A camera mast on a wooden model rover stands on two thin posts. Feet stacked on the deck must steady them where they enter it.

- Posts: 2 mm plates running fore and aft, centred 2.2 mm left and right of the mast's middle. Their tenons are 8 mm long, centred on the same point, and go down through the feet into a 2 mm deck.
- The posts' shoulders, 11 mm long, start 4 mm above the deck and rest on the stack of two feet.
- Turning the mast by hand puts up to 32 N mm on the two posts, fore and aft.
- Free deck around the middle: 9 mm to each side, 13 mm forward, 15 mm back.
- Sheets vary by 0.1 mm; nothing is glued.
- Make 60,000 a year, two for each rover.

The deck alone grips the posts over 2 mm of height. Two more 2 mm plies on top make that 6 mm and fill the space up to the posts' shoulders, so both feet can be the same plywood piece, cut by laser.

Each foot has two mortises for the 8 mm tenons. They are 2.1 mm wide, to let the thickest sheet in, and have nibs on all four walls that crush and take out the play. Only the thinnest sheet in a mortise cut 0.1 mm too wide keeps 0.02 mm of play, sideways; the nibs at the tenon's ends still grip it. 2.3 mm of wood stays between them, and about 2.5 mm outside them at the narrowest place.

The outline is 13.2 mm wide and 16.7 mm long, so it reaches past the posts' shoulders all round. Its sides are drawn in slightly at the middle and its corners are cut off, which makes the stack look like a machined base. The 0.5 mm radii take off the sharp points.

CAD program (CadQuery, mm):

```python
"""Mast foot."""

import math
import cadquery as cq

T = 2  # basswood ply
PLY_SPREAD = 0.1  # the sheets are sanded and graded to this, either way
GRIP = 0.06  # every slot is this much shorter than its tab
NIB, NIB_WIDTH = 0.14, 0.8  # a nib on both walls crushes: along the tab 0.34 in all, and 0.14 if tab and slot each stray 0.1; across its thickness 0.18, and 0.08 on the thinnest sheet, or 0.02 of play if the slot is 0.1 too wide as well
GAP = 2 * PLY_SPREAD  # between plates that slide on each other
RIGHT_LEFT = (-1, 1)


def step(point, angle, along, across=0):
    """The point that lies so far along a direction, and so far to its left."""
    c, s = math.cos(math.radians(angle)), math.sin(math.radians(angle))
    return point[0] + along * c - across * s, point[1] + along * s + across * c


def heading(a, b):
    return math.degrees(math.atan2(b[1] - a[1], b[0] - a[0]))


POST_X = T + GAP
POST_TAB = (-4, 4)
FOOT_OUTLINE = [(3.8, -8.7), (6.6, -6.2), (6.6, -3.4), (5.8, -2.6), (5.8, 2.6), (6.6, 3.4), (6.6, 6), (4.6, 8)]


def flipped(points):
    return [(-x, y) for x, y in reversed(points)]


def tight(span):
    return min(span) + GRIP / 2, max(span) - GRIP / 2


def ply(middle):
    return middle - T / 2, middle + T / 2


def roomy(span):
    """Wide enough for the thickest sheets."""
    return min(span) - PLY_SPREAD / 2, max(span) + PLY_SPREAD / 2


def nibbed(xs, ys):
    """The corners of a slot with a nib in the middle of each wall."""
    corners = [(max(xs), min(ys)), (max(xs), max(ys)), (min(xs), max(ys)), (min(xs), min(ys))]
    nib = [(-NIB_WIDTH / 2, 0), (0, NIB), (NIB_WIDTH / 2, 0)]
    points = []
    for a, b in zip(corners, corners[1:] + corners[:1]):
        points += [a, *(step(a, heading(a, b), math.dist(a, b) / 2 + along, high) for along, high in nib)]
    return points


piece = (
    cq.Workplane("XY")
    .polyline(FOOT_OUTLINE + flipped(FOOT_OUTLINE))
    .close()
    .extrude(T)
    .edges("|Z")
    .fillet(0.5)
)
for s in RIGHT_LEFT:
    slot = nibbed(roomy(ply(s * POST_X)), tight(POST_TAB))
    piece = piece.cut(cq.Workplane("XY").polyline(slot).close().extrude(T))

result = piece
```
